This is the soft cup that a thigh stump sits in, inside the open rigid frame of a prosthetic leg. It follows a model of the wearer's stump: 390 mm long, about 93 mm across 23 mm above its end, and 166 mm wide by 203 mm deep at the top. The frame supports it outside, but leaves a window in front and another behind; a strap across the rear one squeezes it as the stump changes. The brim must rise from about 307 mm above the cup's underside on the inner side of the thigh to about 393 on the outer. An air valve with a 14 mm body and a countersunk head, 17 mm wide and 1.5 mm high, goes through the wall 36 mm above the underside and 70° inward from the front. Skin, sweat and daily washing. 3,000 a year, each to a different model.

Each cup is a single copy of one person's shape, so a mould for it would never pay. I draw a hot LDPE sheet over the stump's model under vacuum. The material is soft enough to give way under the strap at the rear window, and it takes up no sweat.

The wall is 2.3 mm. That bends with the stump, yet still leaves 0.8 mm of full bore behind the valve's 1.5 mm countersink, so the head lies flush against the skin. The closed end is rounded with 24 mm outside, which avoids a corner that would press on the stump and thin the sheet as it stretches.

The brim is routed to the wearer's trim line, low on the inner side and high on the outer. Left square, its edges would chafe or cut the skin at the groin, so both are rounded to 0.8 mm and polished. That leaves 0.7 mm of land between them in the 2.3 mm wall; radii of 1 mm would leave 0.3 mm, and next to nothing where the wall thins over the flare at the rear. The valve's hole is drilled at 14 mm and countersunk from inside.

The part in build123d (millimetres):

```python
"""Inner socket. Its underside lies at z = 585; x points forward, and y to the inner side of the thigh. SOCKET_ROWS and SOCKET_WALL are the rigid frame's outside and wall."""

import math
from collections import namedtuple
from build123d import *

SOCKET_ROWS = [(562, -26, 30, 28, 2), (566, -32, 36, 34, 2), (572, -38, 42, 40, 2), (581, -44, 48, 46, 2), (594, -49, 53, 51, 2), (610, -53, 56, 54, 2), (632, -57, 59, 58, 2), (670, -61, 63, 61, 2),
               (734, -69, 69, 66, 2), (797, -73, 77, 72, 2), (845, -76, 81, 76, 2), (872, -79, 83, 78.5, 2), (888, -88, 85, 80.5, 2), (904, -102, 87, 82.5, 2), (930, -109, 97, 86, 2), (955, -111, 103, 88.5, 2), (985, -113, 105, 90.5, 2)]
SOCKET_WALL = 4.5
SOCKET_FLOOR = 585
SOCKET_CORNER = 24
INNER_WALL = 2.3
LINER_GAP, STRAP_GAP = 0.7, 1.9  # between frame and inner socket: room for the formed walls' scatter, and for strap and lace
LINER_GAPS = [(SOCKET_FLOOR, LINER_GAP), (740, LINER_GAP), (825, STRAP_GAP), (885, STRAP_GAP), (930, LINER_GAP), (990, LINER_GAP)]
SOCKET_SECTIONS = 56
BRIM = [(0, 928), (45, 905), (90, 892), (135, 897), (180, 904), (215, 932), (245, 969), (275, 978), (305, 968), (335, 950), (360, 928)]  # (bearing from the front, z)
BRIM_R = 0.8  # on both edges, which are then polished
Bore = namedtuple("Bore", "at along d depth tap tap_depth pitch ream sink flat", defaults=(0, 0, 0, 0, 0, False))
VENT_Z = 620
VENT_BEARING = 70
VENT_D = 14
VENT_CONE = 1.5


def polar(radius, angle, centre=(0, 0)):
    return centre[0] + radius * math.cos(math.radians(angle)), centre[1] + radius * math.sin(math.radians(angle))


def row_at(rows, at):
    """The row at that place, on curves that pass through the given rows and never overshoot them."""
    k = max(0, min(len(rows) - 2, sum(r[0] <= at for r in rows) - 1))
    rate = lambda i, c: (rows[i + 1][c] - rows[i][c]) / (rows[i + 1][0] - rows[i][0])

    def slope(i, c):
        p, q = rate(max(i - 1, 0), c), rate(min(i, len(rows) - 2), c)
        return 2 * p * q / (p + q) if p * q > 0 else 0

    h = rows[k + 1][0] - rows[k][0]
    t = (at - rows[k][0]) / h
    return [(1 + 2 * t) * (1 - t) ** 2 * rows[k][c] + t * (1 - t) ** 2 * h * slope(k, c) + t * t * (3 - 2 * t) * rows[k + 1][c] + t * t * (t - 1) * h * slope(k + 1, c) for c in range(1, len(rows[0]))]


def spot(rows, z, bearing, wall=0.0, last=None):
    """The point of a sculpted body at height z and that bearing from the front, a wall's thickness inside its skin."""
    def on_skin(z, bearing):
        rear, front, half, n = row_at(rows, z)
        c, s = polar(1, bearing)
        r = (abs(c) ** n + abs(s) ** n) ** (-1 / n)
        x = (rear + front) / 2 + (front - rear) / 2 * r * c
        share, middle = row_at(last, x) if last else (1, 0)
        return Vector(x, middle + share * half * r * s, z)

    wall = wall(z, bearing) if callable(wall) else wall
    if not wall:
        return on_skin(z, bearing)
    along = (on_skin(z, bearing + 1) - on_skin(z, bearing - 1)).normalized()
    out = Vector(along.Y, -along.X, 0)
    low, high = max(z - 3, rows[0][0] - 1), min(z + 3, rows[-1][0] + 1)
    return on_skin(z, bearing) - out * wall * math.hypot(1, (on_skin(high, bearing) - on_skin(low, bearing)).dot(out) / (high - low))


def ring(points):
    """A flat face inside a smooth curve through the points, in a left and a right half."""
    n = len(points)
    way = lambda k: (points[(k + 1) % n] - points[k - 1]) * (2 / 3) - (points[(k + 2) % n] - points[k - 2]) / 12
    return Face(Wire([Edge.make_spline([points[k % n] for k in range(a, a + n // 2 + 1)], [way(a), way((a + n // 2) % n)], parameters=list(range(n // 2 + 1)), scale=False) for a in (0, n // 2)]))


def sections(rows, wall=0.0, low=None, high=None, last=None, count=26, points=32):
    """Level sections of a sculpted body, evenly spaced along its skin."""
    low, high = rows[0][0] if low is None else low, rows[-1][0] if high is None else high
    fine = [low + (high - low) * k / 2000 for k in range(2001)]
    sizes, run = [row_at(rows, z)[:3] for z in fine], [0]
    for a, b in zip(sizes, sizes[1:]):
        run.append(run[-1] + math.hypot(fine[1] - fine[0], 2 * max(abs(v - u) for u, v in zip(a, b))))
    levels = [fine[min(sum(s < run[-1] * k / (count - 1) for s in run), 2000)] for k in range(count)]
    return [ring([spot(rows, z, 360 * k / points, wall, last) for k in range(points)]) for z in levels]


def half_section(points):
    """The half section of a turned piece, from (radius, z) corners."""
    with BuildSketch(Plane.XZ) as section:
        with BuildLine():
            Polyline(*points, close=True)
        make_face()
    return section.sketch


def drilled(*holes):
    """What drill, tap, reamer and countersink take out for these holes."""
    with BuildPart() as cutters:
        for hole in holes:
            r = hole.d / 2
            wide, deep = (hole.tap / 2, hole.tap_depth) if hole.tap else (hole.ream / 2, hole.depth - 0.6) if hole.ream else (r, hole.depth)
            mouth = [(hole.sink / 2, 0), (wide, hole.sink / 2 - wide)] if hole.sink else [(wide, 0)]
            step = [(r, deep), (r, hole.depth)] if deep < hole.depth else []
            point = 0 if hole.flat else r / math.tan(math.radians(59))
            place = Plane(hole.at, z_dir=hole.along).location
            revolve(place * half_section([(0, 0), *mouth, (wide, deep), *step, (0, hole.depth + point)]), Axis(hole.at, hole.along))
    return cutters.part


def skin_plane(rows, z, bearing, last=None):
    """The plane that touches a sculpted body there; it faces outward, and its x is level."""
    along = spot(rows, z, bearing + 1, last=last) - spot(rows, z, bearing - 1, last=last)
    up = spot(rows, z + 3, bearing, last=last) - spot(rows, z - 3, bearing, last=last)
    return Plane(spot(rows, z, bearing, last=last), x_dir=along, z_dir=along.cross(up))


def brim_height(x, y):
    """The brim's trim surface: level along each radius, and flat in the middle."""
    mean = sum(z for _, z in BRIM) / len(BRIM)
    return mean + (row_at(BRIM, math.degrees(math.atan2(y, x)) % 360)[0] - mean) * math.tanh((math.hypot(x, y) / 45) ** 2)


def brim_surface():
    grid = range(-120, 121, 20)
    return Face.make_surface_from_array_of_points([[(x, y, brim_height(x, y)) for x in grid] for y in grid], tol=0.3)


VENT = skin_plane(SOCKET_ROWS, VENT_Z, VENT_BEARING)
LINER = SOCKET_WALL + LINER_GAP
VENT_FACE = -LINER - INNER_WALL
VENT_HOLE = Bore(tuple(VENT.offset(VENT_FACE - VENT_CONE).origin), tuple(VENT.z_dir), VENT_D, 8, sink=VENT_D + 4 * VENT_CONE)


def liner(more=0.0):
    """How far the inner socket's skin, and so much more, lies inside the frame's."""
    return lambda z, _: SOCKET_WALL + row_at(LINER_GAPS, z)[0] + more


def cupped(wall, floor, corner, top, count):
    """The socket's shape that far inside its skin, rounded into its end."""
    with BuildPart() as cup:
        loft(sections(SOCKET_ROWS, wall, floor, top, count=count))
        fillet(cup.faces().sort_by(Axis.Z)[0].edges(), corner)
    return cup.part


def stump_model():
    return cupped(liner(INNER_WALL), SOCKET_FLOOR + INNER_WALL, SOCKET_CORNER - INNER_WALL, SOCKET_ROWS[-1][0] + 0.5, SOCKET_SECTIONS)


with BuildPart() as socket:
    add(cupped(liner(), SOCKET_FLOOR, SOCKET_CORNER, SOCKET_ROWS[-1][0], SOCKET_SECTIONS))
    add(stump_model(), mode=Mode.SUBTRACT)
    add(Solid.extrude(brim_surface(), (0, 0, 150)), mode=Mode.SUBTRACT)
    fillet(socket.faces().sort_by(Axis.Z)[-1].edges(), BRIM_R)  # the brim lies against the groin
    add(drilled(VENT_HOLE), mode=Mode.SUBTRACT)

result = socket.part
```
